A cylinder's piston rod screws into this part, which pushes and pulls a guided plate through a loose joint. Datum: face of the hardened washer it pushes on, 20 bore and 34.9 across.

- A ring holds it captive: pocket 32 across, up to 6.17 from the datum, then a 26 bore. It must shift at least 0.8 mm every way across the axis and turn freely.
- Piston rod: M16 x 1.5. Depending on the setting, its tip stands 6 to 14 mm from the datum and its thread begins 38 to 46 mm from it. At least 15 mm must engage, and an 8 mm lock nut needs room.
- Screw heads round it reach 17 mm from the datum. A spanner must hold it beyond them.
- Push 1,960 N, pull 1,650 N, on greased faces.
- Quantity: 1,000 a year.

The ring's two bores, less 1 mm all round, give a 30 mm head and a 24 mm neck. The head is 6 mm thick, which leaves 0.17 mm of end play before plating. Pushing, it bears on the washer with 1,960 / 365 = 5.4 MPa.

Length is a compromise between thread and lock nut. At 30 mm, 16 to 24 mm of thread engage and the nut still has its 8 mm at the shortest setting. The thread runs right through, because the piston rod's tip may come within 6 mm of the washer.

Two flats, 20 mm across and 8 long, sit at the free end. They begin 22 mm from the washer, 5 mm beyond the screw heads, and leave 2 mm of wall outside the thread.

I turn and tap it from free-cutting steel bar, mill the flats and zinc plate it.

The part in CadQuery (millimetres):

```python
"""Coupling stem. The head bears on the thrust washer at z = 0; the piston rod screws in from the top."""

import cadquery as cq

LEAD_IN = 0.5  # on both mouths of the thread and the free end
BREAK = 0.3  # on the head's two rims
PISTON_THREAD = 16  # M16 x 1.5
SEAT_DEPTH = 2
STEM_D, STEM_OUT = 24, 28
STEM_L = STEM_OUT + SEAT_DEPTH
FLATS = 20
FLATS_L = 8
HEAD_D, HEAD_T = 30, 6

head = cq.Workplane("XY").circle(HEAD_D / 2).extrude(HEAD_T).edges("%CIRCLE").chamfer(BREAK)
stem = cq.Workplane("XY").circle(STEM_D / 2).extrude(STEM_L).faces(">Z").edges().chamfer(LEAD_IN)

result = (
    head.union(stem)
    .faces(">Z")
    .workplane()
    .hole(PISTON_THREAD)
    .edges("%CIRCLE")
    .edges(cq.selectors.RadiusNthSelector(0))
    .chamfer(LEAD_IN)
    .faces(">Z")
    .workplane(origin=(0, 0, STEM_L))
    .rarray((HEAD_D + FLATS) / 2, 1, 2, 1)
    .rect((HEAD_D - FLATS) / 2, HEAD_D)
    .cutBlind(-FLATS_L)
)
```
